The wheel of a wall fan is held on its shaft by one nut, which the user undoes for washing. Measure from the wheel's seat for the nut.

1. The shaft's M8 right-hand thread stands 12 mm out of the seat.
2. The seat is the floor of a round well, 44 mm across at the floor and 46 mm at its rim, 10 mm up.
3. A guard passes 25 mm above the seat; stay at least 5 mm away from it.
4. Wet or greasy fingers must turn it, without a tool.
5. The shaft turns anticlockwise, seen from the nut's side, at 1,300 rpm with 0.15 Nm. The nut must not work loose on starting.
6. It will be undone many times over the fan's life.
7. Yearly need: 50,000.

Repeated undoing would wear a plastic thread, so the body is moulded in ABS and takes a heat-set M8 insert, 10 mm long. The hole for it is 9 mm wide and 13.5 mm deep, so the 12 mm shaft end doesn't bottom.

On starting, the shaft runs ahead of the nut, and with this direction of turning a right-hand thread tightens.

Two wings give the grip. They are 3 mm thick, about 35 mm across and stand 13 mm above the flange. Between the 16 mm boss and the well's wall there are 14 to 15 mm for a fingertip. The 36 mm flange spreads the clamping force over the seat and ties the wings together. At 16 mm high, the nut stays 9 mm from the guard.

The model, in CadQuery:

```python
"""Cap nut."""

from math import radians, tan
import cadquery as cq

WALL = 2.5
THIN = 2
DRAFT = 1
CAP_R = 18
CAP_H = 16
CAP_BOSS_R = 8
WING_T = 3
INSERT_D = 9


def lean(height, angle=DRAFT):
    return height * tan(radians(angle))


def post(r, height, draft=DRAFT):
    """A circle at z = 0, drawn to the height and narrowing on the way."""
    return (
        cq.Workplane("XZ")
        .polyline([(0, 0), (r, 0), (r - lean(height, draft), height), (0, height)])
        .close()
        .revolve(360, (0, 0, 0), (0, 1, 0))
    )


boss = post(CAP_BOSS_R, CAP_H).edges(">Z").fillet(2)

# with room for a fingertip on each side
wing_r = CAP_R - 0.5
wing_h = CAP_H - 1
wing_top_r = wing_r - lean(wing_h, 90 - 88)
wings = (
    cq.Workplane("XZ")
    .polyline([(-wing_r, 0), (wing_r, 0), (wing_top_r, wing_h), (-wing_top_r, wing_h)])
    .close()
    .extrude(WING_T, both=True)
    .edges("|Y")
    .edges(">Z")
    .fillet(3)
    .intersect(cq.Workplane("XY").rect(3 * CAP_R, WING_T).extrude(CAP_H, taper=DRAFT))
)

cap = (
    boss.union(wings)
    .union(post(CAP_R, THIN))
    .cut(post(INSERT_D / 2, CAP_H - WALL, 0.5))  # for a knurled heat-set M8 insert, right hand, which the start tightens
)

result = cap
```
